A rubber track runs under pairs of small wheels, with its guide horns between them. This is the body of one wheel. Distances along the axle count from the track's middle plane.

- It runs on a tyre 6 mm thick, bonded to it, 140 mm across outside.
- Guide horns reach out to 31 mm and stand 22 mm above the track's inner face. The track's edge is at 75 mm.
- The axle stands still; its collar ends at 25 mm.
- Two 6205 bearings (25 × 52 × 15 mm) sit at 33 to 48 and 54 to 69 mm, with a 5 mm shaft seal inboard and a 52 mm snap-in cap outside.
- In a shock the wheel bears 4 kN. It turns at about 160 rpm, in mud and stones.
- 2,000 are needed a year.

At 2,000 a year a steel die pays for itself, and turning each wheel from solid would waste most of the bar. So I cast it in A356 by gravity and machine only the bore.

The rim runs from 33 to 69 mm. That clears the horns by 2 mm and centres the load between the bearings, which take 2 kN each.

The rim is 4 mm thick at its edges and about 5.5 mm at the web, and crowned by 2 degrees each way from the web. The crown is its draft in the die, and it also keys the tyre against creeping sideways.

The 6 mm web sits near the outer side, so mud has no deep pocket there. Six ribs behind it, 16 mm deep, tie hub and rim together; their draft thins them from 4 mm at the web to 2.8 mm at the free edge. The fillets are 3 mm where hub and rim meet the web, and 1.5 mm along the ribs.

In the bore a 6 mm shoulder separates the bearings. The seats are 0.04 mm under size, since the outer rings turn with the wheel. A groove near the outer end holds the cap.

The model, in FreeCAD:

```python
"""Road wheel."""

import FreeCAD as App
import Part
from FreeCAD import Vector
from math import hypot, radians, tan

ROAD_D = 140
TYRE_T = 6
DRAFT = 2
RIM_T = 4
WEB_T = 6
HUB_WALL = 5.5
RIB_T = 4
RIB_H = 16
CAST_R = 3
ROAD_RIBS = 6
RIM_IN, RIM_OUT, WEB_OUT, HUB_IN, HUB_OUT = 33, 69, 61, 27, 73.5
CROWN_AT = WEB_OUT - WEB_T / 2
BALL_D = 52
BALL_W = 15
BALL_AT = (RIM_IN, RIM_OUT - BALL_W)


def profile(points):
    """Half the section of a round piece, from (radius, z) points."""
    return Part.Face(Part.makePolygon([Vector(r, 0, z) for r, z in [*points, points[0]]]))


def rim_radius(d, z):
    """The rim is crowned over the web: that is its draft, and it keys the tyre."""
    return d / 2 - TYRE_T - abs(CROWN_AT - z) * tan(radians(DRAFT))


def rim_line(d):
    return [(rim_radius(d, z), z) for z in (RIM_IN, CROWN_AT, RIM_OUT)]


BALL_SEAT, STOP_D, STOP_AT = BALL_D - 0.04, BALL_D - 4, (BALL_AT[0] + BALL_W, BALL_AT[1])  # a seat P7, and the shoulder between the bearings
CAP_GROOVE_D, CAP_GROOVE = BALL_D + 1, (RIM_OUT + 0.5, RIM_OUT + 2.5)
WHEEL_BORE = [(BALL_D / 2 + 0.5, HUB_OUT), (BALL_SEAT / 2, HUB_OUT - 1), (BALL_SEAT / 2, STOP_AT[1]), (STOP_D / 2, STOP_AT[1]), (STOP_D / 2, STOP_AT[0]), (BALL_SEAT / 2, STOP_AT[0]),
              (BALL_SEAT / 2, HUB_IN + 1), (BALL_D / 2 + 0.5, HUB_IN)]
WHEEL_HUB = BALL_D / 2 + HUB_WALL


def rib_outline(r0, r1, width, z):
    """A rib's rectangle at height z, along +x from r0 to r1."""
    w = width / 2
    return Part.makePolygon([Vector(r0, -w, z), Vector(r1, -w, z), Vector(r1, w, z), Vector(r0, w, z), Vector(r0, -w, z)])


def wheel(d, ribs):
    lean, web_in = tan(radians(DRAFT)), WEB_OUT - WEB_T
    inner, outer = [rim_radius(d, z) - RIM_T for z in (RIM_IN, RIM_OUT)]
    axis = Vector(0, 0, 1)

    part = profile([(WHEEL_HUB, HUB_IN), (WHEEL_HUB + (web_in - HUB_IN) * lean, web_in), (inner - (web_in - RIM_IN) * lean, web_in), (inner, RIM_IN), *rim_line(d),
                    (outer, RIM_OUT), (outer - 1, WEB_OUT), (WHEEL_HUB + 1, WEB_OUT), (WHEEL_HUB, HUB_OUT), *WHEEL_BORE]).revolve(Vector(0, 0, 0), axis, 360)
    part = part.makeFillet(CAST_R, [e for e in part.Edges if isinstance(e.Curve, Part.Circle) and abs(abs(e.Curve.Center.z - CROWN_AT) - WEB_T / 2) < 0.1])
    part = part.cut(Part.makeCylinder(CAP_GROOVE_D / 2, CAP_GROOVE[1] - CAP_GROOVE[0], Vector(0, 0, CAP_GROOVE[0])))

    # the ribs start 1 mm inside the web and run into the hub and the rim
    r0, r1 = WHEEL_HUB - 1.5, inner + 1.5
    inset = (RIB_H + 1) * lean
    rib = Part.makeLoft([rib_outline(r0, r1, RIB_T, web_in + 1),
                         rib_outline(r0 + inset, r1 - inset, RIB_T - 2 * inset, web_in - RIB_H)], True, True)
    part = part.fuse([rib.rotated(Vector(0, 0, 0), axis, 360 * i / ribs) for i in range(ribs)])

    # where the sides of the ribs meet the hub, the web and the rim
    roots = []
    for e in part.Edges:
        c = e.CenterOfMass
        if (web_in - RIB_H + 1 < c.z < web_in + 0.1 and WHEEL_HUB < hypot(c.x, c.y) < inner
                and not isinstance(e.Curve, Part.Circle)):
            roots.append(e)
    return part.makeFillet(CAST_R / 2, roots)


result = wheel(ROAD_D, ROAD_RIBS)
Part.show(result)
```
